- Seals the lid of a motor's terminal box, which fitters open to connect cables; coolant jets outside.
- Datum: the middle of the box's rim, a 122 mm square.
- The box's wall cuts off the corners of this square by 14 mm each way. On one side a bay 94 wide runs out to 77 from the middle.
- Wall width: 3.5 all round, and 5 along the bay's outer edge.
- Four M4 screws on a 110 mm square, outside the wall. Metal stops beside them hold the faces 1.5 apart.
- A lip under the lid enters the box with 0.4 of play.
- The lid's edge over the bay lies 22 beyond the nearest screws and can lift slightly.
- 3,000 a year.

Repeated opening and an uneven clamping line ask for more rubber than a close, stiff joint does. A 2 mm nitrile sheet in the 1.5 mm gap is squeezed by 25%. If the lid lifts 0.1 mm over the bay, 20% is still left there.

The gasket follows the wall exactly: 3.5 wide round the box and its cut corners, and 5 along the bay's far edge, where the clamping is weakest. Its inner edge leaves the lid's lip free to enter.

All four screws stand outside the sealing line, so water along a thread does not reach the terminals. Their 4.5 mm clearance circles nick the cut corners by 0.8 mm, leaving about 2.7 mm of band.

A steel-rule die cuts outline, opening and nicks in one stroke, and is cheap enough for a few thousand pieces.

CAD program (FreeCAD, mm):

```python
"""Lid gasket."""

import FreeCAD as App
import Part
from FreeCAD import Vector
from math import radians, tan

BOX = 122
BOX_CHAMFER = 14
BAY_W, BAY_Y = BOX - 2 * BOX_CHAMFER, 77
BOX_WALL = 3.5
BAY_WALL = 6
LID_GASKET_T = 2
LID_SCREWS = 110
CLEARANCE = {3: 3.4, 4: 4.5, 5: 5.5}


def corners(x, y):
    return [(x / 2, y / 2), (-x / 2, y / 2), (-x / 2, -y / 2), (x / 2, -y / 2)]


def tub_outline(wall, bay, radius, height):
    """The outline of the box's wall: cut corners, and the bay for the cable entries."""
    side, short = BOX / 2 - wall, BAY_W / 2 - wall * tan(radians(22.5))
    cheek = BAY_W / 2 - wall
    half = [(short, -side), (side, -short), (side, short), (cheek, side + short - cheek), (cheek, bay)]
    points = [Vector(x, y, 0) for x, y in half + [(-x, y) for x, y in half[::-1]]]
    solid = Part.Face(Part.makePolygon(points + points[:1])).extrude(Vector(0, 0, height))
    upright = [e for e in solid.Edges if e.BoundBox.ZLength > height / 2]
    return solid.makeFillet(radius, upright)


outline = tub_outline(0, BAY_Y, 2, LID_GASKET_T)
room = tub_outline(BOX_WALL, BAY_Y - BAY_WALL + 1, 3, LID_GASKET_T)
holes = [Part.makeCylinder(CLEARANCE[4] / 2, LID_GASKET_T, Vector(x, y, 0))
         for x, y in corners(LID_SCREWS, LID_SCREWS)]

result = outline.cut(room).cut(holes)
Part.show(result)
```
